A cable chain feeds a scanner's moving carriage, and its fixed end hangs in the air beside the drive block. Design the piece that joins the two.

Datum is the block's underside, with x = 0 at its end face, x positive into the block, and y = 0 on the rail's axis. The block has M3 threads at (16, ±5). The chain's end bracket has an M3 thread at (−18, 27) and rests level with the block's underside. The chain is 15 mm high and pulls at half its height, 7.5 mm above the datum. A 12.5 mm drain hole at (24.5, 0) should stay mostly open. Below the datum 10 mm is free.

Normally the chain pulls with a few newtons. If a cable snags, the scan drive can pull along x with its rated 89 N. Water drips on it all day. 40 a year.

Both seats lie in one plane, so a flat plate does the job without a bend. I laser-cut it from 2 mm stainless 304, which needs no paint in the wet.

The plate runs diagonally from the two block screws to the chain's screw, and its narrowest width is about 12 mm. In a snag, 89 N acts about 20 mm from that section. The bending moment of 1.8 N m on a modulus of 2 x 12²/6 = 48 mm³ gives about 37 MPa. The chain also pulls 8.5 mm above the middle of the plate's thickness, which bends it flatwise: 0.76 N m on 12 x 2²/6 = 8 mm³ adds up to 95 MPa. The total of about 130 MPa is still within the steel's yield strength of some 210 MPa.

The chain end gets a pad 12 mm wide round its screw. On the block the plate stops at x = 21, so it covers only a sliver of the drain hole. All three holes are 3.4 mm, enough play to line up the chain. Rounded corners keep it from cutting the cables, once the laser's sharp edges are deburred all round.

CAD program (FreeCAD, mm):

```python
"""Chain foot."""

import FreeCAD as App
import Part
from FreeCAD import Vector

CLEAR = {3: 3.4, 4: 4.5, 5: 5.5, 6: 6.6, 8: 9.0}  # ISO 273 medium
RAIL_RIGHT = 203
FLANGE_T = 6
CHAIN_Y = 27
CHAIN_FOOT_T, CHAIN_FOOT_SCREWS = 2, [(16, -5), (16, 5)]
CHAIN_FIXED_X = 191


def pad(corners, start, end):
    """Extrudes a polygon through (u, v, corner radius) along Z."""
    points = [Vector(u, v, start) for u, v, radius in corners]
    wire = Part.makePolygon(points + points[:1])
    solid = Part.Face(wire).extrude(Vector(0, 0, end - start))
    for u, v, radius in corners:
        middle = Vector(u, v, (start + end) / 2)
        edges = [e for e in solid.Edges if e.CenterOfMass.distanceToPoint(middle) < 0.001]
        solid = solid.makeFillet(radius, edges)
    return solid


CHAIN_SCREW = (CHAIN_FIXED_X - RAIL_RIGHT - FLANGE_T, CHAIN_Y)

x, y = CHAIN_SCREW
foot = pad([(9, -10, 3), (21, -10, 3), (21, 7, 5), (x + 6, y + 7, 5), (x - 6, y + 7, 3), (x - 6, y - 7, 5), (9, 2, 5)], -CHAIN_FOOT_T, 0)
for u, v in CHAIN_FOOT_SCREWS + [CHAIN_SCREW]:
    foot = foot.cut(Part.makeCylinder(CLEAR[3] / 2, CHAIN_FOOT_T, Vector(u, v, -CHAIN_FOOT_T)))

result = foot
Part.show(result)
```
